Dry nitrogen enters a process vacuum pump through this port, on the side of its aluminium base.
- Datum: centre of a flat on the base, at least 60 mm wide, with an 8 mm gas hole.
- Round the hole the base has a groove with an O-ring, 18 mm bore and 2 mm cord.
- Three M4 threads in the base on a 42 mm circle, one straight down.
- Outer end: KF10 flange, 30 mm outside, recess 12.2 × 2.5 mm, rim 3 mm, back at 15°.
- The clamp needs 12 mm of free neck behind the flange's back, clear of screw heads.
- A hose may pull down with 200 N.
- Vacuum inside, traces of chlorine.
- 500 a year.

One piece turned from 304 bar has no weld to leak, and polished stainless suits vacuum and traces of chlorine.

The plate is 50 mm across, inside the 60 mm flat, and 4 mm thick. Its plain face closes on the O-ring. The screws sit at radius 21 and the KF rim ends at 15, so their 7 mm heads and the key pass straight in beside the flange.

The sealing face stands 27 mm off the base. Between the 4 mm screw heads and the flange's conical back, about 14 mm of neck stays free for the clamp.

The neck is 14 mm outside with a 10 mm bore, wider than the base's hole. Pulled down by 200 N at the face, it bends by 4.6 N m at the plate: 4,600 N mm over 199 mm³ is 23 MPa, far below yield.

The part in CadQuery (millimetres):

```python
"""Purge port."""

import cadquery as cq
from math import radians, tan

EDGE = 0.5
CLEAR = {3: 3.4, 4: 4.5, 5: 5.5, 6: 6.6, 10: 12}
RING_RADIUS, RING_COUNT, RING_START = 21, 3, -90  # a circle of holes
KF10 = (30, 12.2, 14)
KF_RIM = 3
KF_RECESS = 2.5
KF_TAPER = 15
PORT_T, PURGE_L, PURGE_D, PURGE_BORE = 4, 27, 50, 10


def kf_corners(size, face):
    """A KF flange from its hub, over the 15 degree back and the seal face, to the floor of the centring recess."""
    rim, recess, hub = (d / 2 for d in size)
    return [
        (hub, face - KF_RIM - (rim - hub) * tan(radians(KF_TAPER))),
        (rim, face - KF_RIM),
        (rim, face),
        (recess, face),
        (recess, face - KF_RECESS),
    ]


port = (  # KF10
    cq.Workplane("XZ")
    .polyline([
        (PURGE_BORE / 2, 0),
        (PURGE_D / 2, 0),
        (PURGE_D / 2, PORT_T - EDGE),
        (PURGE_D / 2 - EDGE, PORT_T),
        (KF10[2] / 2, PORT_T),
        *kf_corners(KF10, PURGE_L),
        (PURGE_BORE / 2, PURGE_L - KF_RECESS),
    ])
    .close()
    .revolve(360, (0, 0, 0), (0, 1, 0))
)

screw_holes = (
    cq.Workplane("XY")
    .polarArray(RING_RADIUS, RING_START, 360, RING_COUNT)
    .circle(CLEAR[4] / 2)
    .extrude(PORT_T)
)

result = port.cut(screw_holes)
```
